A camera housing, 80 wide and from -38 to 52 high about its axis, needs a front that holds window, wiper and servo and keeps out rain. Depths count back from the front plane. The housing is cut back to 44 deep between heights -30 and 50, and the cut's two rear corners, seen from the side, are rounded to 22. Its roof is cut back as far only within 27 of the middle; beside that it ends 33 deep. Its floor runs on below, with its inner face at -35, 50 wide between bevels of 45 degrees. The roof's inner face is at 49. The lens, 32 clear, looks out at height 12 from 8 deep, through a glued glass of 44 × 4. A bezel has four 2.9 mm tapping screws at ±32, heights -22 and 42. The servo's flange is 9 deep, with 2.2 mm screws at ±15 and a 5 mm shaft, all at height -19. M3 screws come up through the floor at ±20, 16 deep, and down from a sun shield at ±21, 36 deep. 50 a year.

So many bosses behind one small face, with an outline that follows a cut-back housing, suit printing in nylon powder. For 50 a year no mould would pay. The cap has walls of 3 mm and a roof of 5.

It fills the housing's cut-out with 0.2 mm of play all round, which a bead of sealant closes. A flat tongue reaches 8 mm under the roof and holds the rear edge down. At the front a lip drops below the cap's floor and closes the gap above the housing's floor.

The lens looks through a 34 mm hole, which leaves the 44 mm glass a ledge of 5 mm for glue. Below it a 5.6 mm hole passes the wiper's shaft.

Bosses for the bezel's and the servo's screws stand on the wall's back. The servo's end 9 mm deep, so its flange lies on them. Bosses of 8 mm in floor and roof take threaded inserts for the M3 screws, because these are undone for service.

The part in OpenSCAD (millimetres):

```openscad
// Zoom cap. x runs forward from the housing's axis, with the front plane at x = 88; y runs across, and z is the height.

$fn = 96;
eps = 0.01;

WALL = 3;  // of the cap
CAMERA_W = 80;
CAMERA_Z = [-38, 52];
CAMERA_CORNER = 8;
FRONT_CAP_X = 44;
CHIN_Z = -30;
CHIN_R = 22;
CHIN_EDGE = 59;  // the cap's floor ends square here, inside the housing
BROW_Z = 50;
HORN_X = 55;
ROOF_NOTCH = [27, 44];  // the roof's notch, by half width and floor
SHIELD_SCREWS = [for (y = [-21, 21]) [52, y]];
CHIN_SCREWS = [[72, -20], [72, 20]];
ZOOM_Z = 12;
WIPER_Z = -19;
SERVO_SCREWS = [-15, 15];
BEZEL_SCREWS = [for (y = [-32, 32], z = [-22, 42]) [y, z]];

PLAY = 0.2;  // between the cap and the housing
front = 88;
top = CAMERA_Z[1];
bore_floor = -35;


module rectangle(x0, x1, y0, y1) {
    translate([x0, y0]) square([x1 - x0, y1 - y0]);
}

module rounded(radius) {
    offset(r = radius) offset(delta = -radius) children();
}

module discs(places, d) {
    for (p = places) translate(p) circle(d = d);
}

// Extrudes a plan upwards.
module along_z(start, end) {
    translate([0, 0, start]) linear_extrude(end - start) children();
}

// Extrudes a section, drawn in y and z, forwards.
module along_x(start, end) {
    translate([start, 0, 0]) rotate([90, 0, 90]) linear_extrude(end - start) children();
}


// What the front cap takes of the housing, seen from the side.
// It runs on past the front plane, so that only its rear corners round the cap.
module cap_profile(play = 0) {
    rounded(CHIN_R - play)
        rectangle(FRONT_CAP_X + play, front + CHIN_R + 8, CHIN_Z + play, BROW_Z - play);
}

// What it takes of the roof, seen from above: a horn stays on each side.
module cap_plan(play = 0) {
    half = ROOF_NOTCH[0] - play;
    side = CAMERA_W / 2 + 6;
    rounded(4.5) rectangle(FRONT_CAP_X + play, HORN_X + 15, -half, half);
    rectangle(HORN_X + play, front + 6, -side, side);
}

module room() {
    half = CAMERA_W / 2 - WALL;
    along_x(FRONT_CAP_X - 1, front - WALL)
        rounded(5) rectangle(-half, half, CHIN_Z + WALL, top - WALL - 2);
    along_x(FRONT_CAP_X - 1, CHIN_EDGE)
        rectangle(-half, half, CHIN_Z, top - WALL - 2);
}

module seat() {
    rotate([90, 0, 0]) linear_extrude(100, center = true) cap_profile(PLAY);
    along_z(ROOF_NOTCH[1] + PLAY, top + 1) cap_plan(PLAY);
}

// Slides into the housing by a tongue, on a bead of sealant; a lip closes the chin, to which it is screwed.
module front_cap() {
    difference() {
        union() {
            difference() {
                intersection() {
                    along_x(FRONT_CAP_X, front)
                        rounded(CAMERA_CORNER)
                            rectangle(-CAMERA_W / 2, CAMERA_W / 2, CAMERA_Z[0], CAMERA_Z[1]);
                    seat();
                }
                room();
            }
            // tongue
            along_z(top - 6, top - 3.3) rectangle(FRONT_CAP_X - 8, FRONT_CAP_X + 4, -14, 14);
            // lip
            along_x(front - WALL, front)
                polygon([
                    [-24.8, bore_floor + 0.2], [24.8, bore_floor + 0.2],
                    [30.6, CHIN_Z + 1], [-30.6, CHIN_Z + 1]
                ]);
            along_z(bore_floor, CHIN_Z + WALL) discs(CHIN_SCREWS, 8);
            along_z(top - 8, top - 1) discs(SHIELD_SCREWS, 8);
        }
        along_z(CAMERA_Z[0], CHIN_Z + 1.5) discs(CHIN_SCREWS, 4);
        along_z(top - 6.5, top + eps) discs(SHIELD_SCREWS, 4);
    }
}


places = [for (y = SERVO_SCREWS) [y, WIPER_Z]];

difference() {
    union() {
        front_cap();
        along_x(front - 9, front - 1) discs(places, 6);
        along_x(front - 9, front - 1) discs(BEZEL_SCREWS, 7);
    }
    along_x(front - 9 - eps, front - 3) discs(places, 1.7);
    along_x(front - 7, front + eps) discs(BEZEL_SCREWS, 2.2);
    along_x(front - WALL - eps, front + eps) discs([[0, ZOOM_Z]], 34);
    along_x(front - WALL - eps, front + eps) discs([[0, WIPER_Z]], 5.6);
}
```
